A hydraulic cylinder inside each telescopic arm of a mine clearer pushes the arm out and pulls it back. This pin anchors its rear end.

From the arm's middle plane, the cylinder's eye reaches to ±47 mm and has a 25.2 mm bore. The arm's two side plates lie from 62 to 70 mm on each side, with 25.3 mm holes. Outside each plate there is a round free space 48 mm across and 8 mm deep; past that, nothing may stick out. The cylinder pulls or pushes with up to 41 kN, and the eye turns only slightly on the pin. The place is sheltered but damp. Fitters reach the pin from either side of the arm before it is mounted. 120 are needed a year.

The eye doesn't fill the gap between the plates, so the pin bends. With the load spread over the 94 mm eye and carried at the plates' middles, 66 mm out, the moment is 20.5 x (66 - 23.5) = 870 N m. A 25 mm pin then sees about 570 MPa. S355 would yield, so I turn it from quenched and tempered 42CrMo4. Shear is only 42 MPa. Zinc plating keeps the damp off.

The pin is 150 mm long and the same diameter throughout, so it goes in from either side. Just outside each plate it has a groove, 1.3 mm wide and 23.9 mm in diameter, for a standard circlip. The grooves weaken the pin only where it no longer bends.

Each end stands 5 mm beyond its plate, within the 8 mm pocket, and has a 1 mm chamfer to lead it through the holes.

The model, in build123d:

```python
"""Reach anchor pin."""

from build123d import *

CIRCLIP = {8: (7.6, 0.8, 0.9), 25: (23.9, 1.2, 1.3), 35: (33, 1.5, 1.6), 60: (57, 2, 2.15)}  # DIN 471: groove, ring thickness, groove width
PIN_END = 5  # of a pin beyond the face that its circlip bears on
ARM_WIDTH = 140
REACH_RAM = {"bore": 70, "rod": 45, "tube": 80, "pin": 25, "eye": 94, "closed": 990, "stroke": 690}


def contour(*corners, mode=Mode.ADD):
    """A closed outline in the open sketch; a corner (x, y, r) is rounded."""
    with BuildSketch(mode=Mode.PRIVATE) as shape:
        Polygon(*[corner[:2] for corner in corners], align=None)
        for x, y, radius in (corner for corner in corners if len(corner) == 3):
            fillet(shape.vertices().sort_by_distance((x, y, 0))[0], radius)
    add(shape.sketch, mode=mode)


def turned(*profile):
    """Revolves the profile (radius, z) about Z in the open part."""
    with BuildSketch(Plane.XZ, mode=Mode.PRIVATE) as section:
        contour(*profile)
    revolve(section.sketch, Axis.Z)


size = REACH_RAM["pin"]
grip = ARM_WIDTH

radius, (groove, _, width), seat, end = size / 2, CIRCLIP[size], grip / 2 + 0.5, grip / 2 + PIN_END
half = [(radius, seat), (groove / 2, seat), (groove / 2, seat + width), (radius, seat + width), (radius, end - 1), (radius - 1, end), (0, end)]
with BuildPart() as part:
    turned(*[(r, -z) for r, z in half[::-1]], *half)

result = part.part
```
